At the front of a robot's elbow, a rolling shaft leaves its housing. This ring closes the gap, carries the shaft's seal and keeps the bearing in. Datum: the housing's front face, z outward, in mm.
- Housing: 140 outside, 110 bore, six M5 threads on a 125 circle, the first at 30°.
- The bearing's outer ring, 110 across, ends at z −3 and must be free to float 1 forward.
- Shaft 85 in diameter; lip seal 85 × 100 × 9, pressed in from the front.
- The rolling forearm's face passes at z 12; nothing may touch it.
- At 0°, a 6 mm gauge pin lies along the axis from forearm to housing, its inner side 65 from the axis. It must pass freely.
- No steady axial load; welding fume and dust outside.
- 200 a year.

Only 12 mm lies between housing and forearm, and a 9 mm seal and six screws must fit into it. The ring is 11 mm thick, which leaves 1 mm to the moving face. The seal's 100 mm seat is 9 mm deep, on a 2 mm lip of 92 mm bore. The M5 heads are sunk 5.5 mm.

Everything that matters is concentric, so the ring is turned from 6061-T6, then counterbored and notched on the mill while its spigot holds it. With no steady axial load, aluminium is strong enough.

The spigot, 109.96 mm across, centres the seal in the housing's bore. It is only 2 mm long and so stops 1 mm short of the bearing, which is the float asked for.

The gauge pin's notch is 8 mm wide and reaches in to 64 mm. That gives the pin 1 mm on each side, so housing and forearm alone set the zero. The outside is 139 mm, just inside the housing's.

The model, in CadQuery:

```python
"""Roll retainer."""

import cadquery as cq

LEAD_IN = 0.6
SLIP = 0.04
CLEARANCE = 5.5
COUNTERBORE = 10
GAUGE_PIN = 6

ROLL_ZERO = (65, 0)
BARREL_NOSE = 140
ROLL_BEARING, ROLL_SEAL = (85, 110, 13), (85, 100, 9)
RETAINER = 11
GRIP = 5.5  # from the joint face to under the screw heads

START = -2
SEAL_FLOOR = RETAINER - ROLL_SEAL[2]

# radii of the turned steps
spigot = (ROLL_BEARING[1] - SLIP) / 2
rim = (BARREL_NOSE - 1) / 2
relief = (ROLL_BEARING[1] - 6) / 2
bore = (ROLL_SEAL[1] - 8) / 2
seal = ROLL_SEAL[1] / 2

# (radius, z), with a chamfer on every edge that stands out
profile = [
    # outside
    (spigot - LEAD_IN, START),
    (spigot, START + LEAD_IN),
    (spigot, 0),
    (rim - LEAD_IN, 0),
    (rim, LEAD_IN),
    (rim, RETAINER - LEAD_IN),
    (rim - LEAD_IN, RETAINER),
    # inside
    (seal + LEAD_IN, RETAINER),
    (seal, RETAINER - LEAD_IN),
    (seal, SEAL_FLOOR),
    (bore + LEAD_IN, SEAL_FLOOR),
    (bore, SEAL_FLOOR - LEAD_IN),
    (bore, LEAD_IN),
    (bore + LEAD_IN, 0),
    (relief, 0),
    (relief, START + LEAD_IN),
    (relief + LEAD_IN, START),
]

# A gauge pin lies in the notches of two links only when their axis is at zero.
notch_floor = ROLL_ZERO[0] - 1  # the radius at which the notch ends
notch_width = GAUGE_PIN + 2
notch_length = notch_width + 8

top = cq.Workplane("XY", origin=(0, 0, RETAINER))

result = (
    cq.Workplane("YZ")
    .polyline(profile)
    .close()
    .revolve(360, (0, 0, 0), (0, 1, 0))
    # retainer screws
    .copyWorkplane(top)
    .polarArray(125 / 2, 30, 360, 6)
    .cboreHole(CLEARANCE, COUNTERBORE, RETAINER - GRIP)
    # zero notch
    .copyWorkplane(top)
    .center(notch_floor + notch_length / 2, ROLL_ZERO[1])
    .slot2D(notch_length, notch_width)
    .cutThruAll()
)
```
